A guard rail runs along each side of a driverless stacker, and the right one also hides the lead of a rear scanner. Measured rearward from the front fixing point, the 8 mm side plate offers M8 threads at 0 and 290 mm, level with the rail's middle; the rail must end at 345, where a scanner holder plugs in 30 deep with a plug 62.8 wide and 28.4 high and takes a 4.8 screw from below, 16 from the end. Forward there is room to -231, and the lead comes in from the truck's side at -155 through a 20 mm grommet. Somebody may step on the front end with 900 N. With one on each side, 400 are made a year.

A closed tube is guard, cable duct and socket for the scanner holder at once. I saw it from 6063 aluminium tube, 70 x 35 with a 3 mm wall, whose inside of 64 x 29 takes the plug with a little play. It is 570 long and ends 6 mm short of the room's front limit.

The screws hold only the inner wall, through 9 mm holes. Holes of 15 in the outer wall let their 13 mm heads and the key through, so nothing stands out to catch a passer-by, and the tube isn't squeezed.

The front end overhangs its screw by 225 mm. A step of 900 N there makes 203 N·m, about 30 MPa.

All side holes lie at mid-height, and the holder's screw hole goes through top and bottom. Turned over, the same rail therefore fits the other side, and one drilling jig does for both.

The part in CadQuery (millimetres):

```python
"""Side rail. Its screws go in through the outer wall; the same rail serves both sides, turned over.

y runs rearward, from 60 ahead of the front fixing point; the truck's side is at -x, and z = 0 is at mid-height."""

import cadquery as cq

CLEAR = {3: 3.4, 4: 4.5, 5: 5.5, 6: 6.6, 8: 9, 10: 11, 12: 13.5, 16: 17.5}  # ISO 273 clearance holes
RAIL_W = 70
RAIL_H = 35
RAIL_WALL = 3
RAIL_R = 5
RAIL_FRONT = -165
RAIL_BACK = 405
RAIL_SCREW_YS = (60, 350)
RAIL_WAY_Y = -95
RAIL_WAY_D = 20
SHOE_SCREW = 16


def rounded_bar(w, h, r):
    return (
        cq.Workplane("XZ", origin=(0, RAIL_BACK, 0))
        .rect(w, h)
        .extrude(RAIL_BACK - RAIL_FRONT)
        .edges("|Y")
        .fillet(r)
    )


def box_tube(w, h, wall, r):
    return rounded_bar(w, h, r).cut(rounded_bar(w - 2 * wall, h - 2 * wall, r - wall))


screw_places = [(y, 0) for y in RAIL_SCREW_YS]
screw_holes = cq.Workplane("YZ").pushPoints(screw_places).circle(CLEAR[8] / 2).extrude(-RAIL_W / 2)
access_holes = cq.Workplane("YZ").pushPoints(screw_places).circle(15 / 2).extrude(RAIL_W / 2)
way_hole = cq.Workplane("YZ").center(RAIL_WAY_Y, 0).circle(RAIL_WAY_D / 2).extrude(-RAIL_W / 2)
shoe_hole = (
    cq.Workplane("XY")
    .center(0, RAIL_BACK - SHOE_SCREW)
    .circle(CLEAR[5] / 2)
    .extrude(RAIL_H / 2, both=True)
)

result = (
    box_tube(RAIL_W, RAIL_H, RAIL_WALL, RAIL_R)
    .cut(screw_holes)
    .cut(access_holes)
    .cut(way_hole)
    .cut(shoe_hole)
)
```
